Moulded insulating posts in a high-voltage cabinet are bolted at both ends. Design the threaded insert that is moulded into each end.

- The post is 65 mm long, with a body 34 mm in diameter. The insert lies on its axis, flush with the end face.
- At least 15 mm of insulation must remain between the two inserts of a post.
- An M8 bolt reaches 11 mm into the insert. It clamps a 3 mm steel flange with a 9 mm hole against the end.
- The insert must neither turn when the bolt is tightened nor pull out.
- The moulding compound is pressed in hot and must not get into the thread.
- Damp air, -40 to +40 °C outside the cabinet, above 120 °C inside for some minutes after a fault.
- Two per post and eight posts per cabinet make 3,200 a year.

Hexagon bar already has the shape that stops an insert from turning, so only lathe work is left: face, drill, tap, groove and part off. Brass C360 cuts quickly and does not rust in damp air, so it needs no plating.

The bar is 14 mm across flats. Round the flange's 9 mm hole that leaves about 106 mm² of brass, so the bolt clamps metal on metal and hardly loads the moulding.

Two inserts of 25 mm in a 65 mm post leave the 15 mm of insulation asked.

The thread is 14 mm deep for a bolt that reaches 11. The hole is blind: its drilled point ends about 20 mm in, and the solid end keeps the compound out.

A groove 3 mm wide and 11 mm in diameter fills with compound and holds the insert against pulling out. It starts where the full thread ends. There the bore is only the 6.8 mm core hole, so 2.1 mm of wall remains under the groove.

CAD program (CadQuery, mm):

```python
"""Post insert."""

import math
import cadquery as cq

PITCH, TAP_DRILL = {4: 0.7, 6: 1, 8: 1.25, 10: 1.5, 12: 1.75}, {4: 3.3, 6: 5, 8: 6.8, 12: 10.2}
TAP_MOUTH, DRILL_POINT = 0.3, 118  # TAP_MOUTH: a thread's countersink
INSERT_AF, INSERT_L, INSERT_THREAD, INSERT_GROOVE = 14, 25, 14, (11, 3)  # the groove's diameter and width


def turned(profile):
    """A body about z from (radius, z) corners."""
    return cq.Workplane("XZ").polyline(profile).close().revolve(360, (0, 0), (0, 1))


def ring(bore, d, length):
    return cq.Workplane("XY").circle(d / 2).circle(bore / 2).extrude(length)


def tapped(d, depth):
    """The room of a blind thread along +z: countersink, thread, three more pitches of core hole, and the drill's point."""
    r, core, drilled = d / 2, TAP_DRILL[d] / 2, depth + 3 * PITCH[d]
    point = core / math.tan(math.radians(DRILL_POINT / 2))
    return turned([(0, 0), (r + TAP_MOUTH, 0), (r, TAP_MOUTH), (r, depth), (core, depth), (core, drilled), (0, drilled + point)])


def insert_blank():
    """Hexagon against turning, groove against pulling out."""
    return (
        cq.Workplane("XY")
        .polygon(6, INSERT_AF / math.cos(math.pi / 6))
        .extrude(INSERT_L)
        .cut(ring(INSERT_GROOVE[0], 2 * INSERT_AF, INSERT_GROOVE[1]).translate((0, 0, INSERT_THREAD)))
    )


result = insert_blank().cut(tapped(8, INSERT_THREAD))
```
